One design of port serves both to fill and to drain a diffusion pump, closed by an M12 x 1.5 plug with an 18 mm shank, a head 21.5 mm across and 7 mm high, and an O-ring of 12.37 x 2.62 mm that needs 20 to 30% squeeze when metal meets metal. Measured outward from its seat, a face with a 14.2 mm hole 4 mm deep, the filling port passes between two 10 mm water tubes that reach 10.1 mm out, with axes 15.7 mm above and 15.3 mm below its own, and the drain port passes a 16.4 mm slot at 3 to 5 mm, then sockets 43 mm apart and, 9.9 mm above its axis, a plate with a 28 mm gap from 11 mm out. It holds vacuum and silicone oil at up to 240 °C, the plug is worked by hand tools, and 600 a year are needed.

The two places share one narrow spot near the seat. A neck of 16 mm diameter passes the slot with 0.2 mm a side and the water tubes with at least 2.3 mm. It is 12 mm long, so the thicker part begins 1.9 mm beyond the tubes.

That part is left as 30 mm hexagon bar. A spanner on it holds against the plug's torque, which would otherwise twist the neck. I turn the port from 304, which stands hot oil and can be welded in by its 14 mm spigot.

The plug's head sits in a mouth 22 mm wide and 12 mm deep and stops on its floor. A recess in that floor, 18.6 mm wide and 2 mm deep, takes the ring: (2.62 - 2)/2.62 = 24% squeeze, however hard the plug is tightened. Stop face, recess and thread are cut in one chucking, so the head meets its seat squarely.

Behind a 13 mm relief the thread runs for 16.5 mm. A 7 mm bore carries the oil.

CAD program (build123d, mm):

```python
"""Oil port."""

from build123d import *

UP = (Align.CENTER, Align.CENTER, Align.MIN)
DOWN = (Align.CENTER, Align.CENTER, Align.MAX)
EDGE = 0.5  # chamfer of turned edges
WALL = 4
PORT_AF = 30
PORT_L = 46
PORT_MOUTH = 22
PORT_NECK_D = 16
PORT_NECK_L = 12
PORT_SPIGOT = 14
PORT_BORE = 7
PORT_SINK, PORT_GLAND_D, PORT_GLAND_H, PORT_THREAD, PORT_DRILLED = 12, 18.6, 2, 33, 36
PLUG_D = 12
PLUG_PITCH = 1.5
RELIEF_D = 13
RELIEF_L = 4.5

with BuildPart() as part:
    with BuildSketch(Plane.XY.offset(PORT_NECK_L)):
        RegularPolygon(PORT_AF / 2, 6, major_radius=False)
    extrude(amount=PORT_L - PORT_NECK_L)
    Cone(PORT_AF / 2 - EDGE + PORT_L, PORT_AF / 2 - EDGE, PORT_L, align=UP, mode=Mode.INTERSECT)
    Cylinder(PORT_NECK_D / 2, PORT_NECK_L, align=UP)
    Cylinder(PORT_SPIGOT / 2, WALL, align=DOWN)
    with Locations((0, 0, PORT_L)):
        Hole(PORT_BORE / 2)
        CounterBoreHole((PLUG_D - PLUG_PITCH) / 2, PLUG_D / 2, PORT_THREAD, PORT_DRILLED)
        Hole(RELIEF_D / 2, PORT_SINK + RELIEF_L)
        CounterBoreHole(PORT_GLAND_D / 2, PORT_MOUTH / 2, PORT_SINK, PORT_SINK + PORT_GLAND_H)

result = part.part
```
